Servos on an aircraft move control surfaces, throttle and release bolts through short links, seven of them in each machine and 175 a year. Every link has to set two bought rod ends with their eyes 84 mm apart and let that distance be trimmed; each rod end measures 18 mm from eye to mouth, is tapped M3 for 11 mm and is locked by a nut. The link pushes and pulls with up to 105 N, or 168 N when a servo stalls, in rain and near a hot engine. The throttle sets these loads: at the ends of its travel the servo's 30 mm arm stands 37.5° off square to the link, which leaves a lever of 23.8 mm.

Buckling is the thing to check. With both ends pinned 84 mm apart, and only the 2.4 mm core of an M3 thread counted all along, the rod would buckle at about 430 N, two and a half times the stall load. So plain 3 mm wire is enough.

I cut it from stainless 304, which needs no coating in the wet, and cut an M3 thread 15 mm long on each end with a die. That covers the rod end's full 11 mm and the nut's 2.4 mm, with a little room to back the nut off. 

At 66 mm long it sits 9 mm deep in each rod end. That is three diameters of thread, and it leaves 2 mm at each end to shorten the link.

The model, in FreeCAD:

```python
"""Pushrod."""

import FreeCAD as App
import Part
from FreeCAD import Vector

LINK = 84
Z = Vector(0, 0, 1)


def rod(start, way, length, d):
    """A round boss, or a hole."""
    return Part.makeCylinder(d / 2, length, Vector(*start), way)


ROD_END, ROD_SCREWED = 18, 9
PUSHROD = LINK - 2 * (ROD_END - ROD_SCREWED)


def make_pushrod():
    return rod((0, 0, 0), Z, PUSHROD, 3)  # M3 at both ends


result = make_pushrod()
Part.show(result)
```
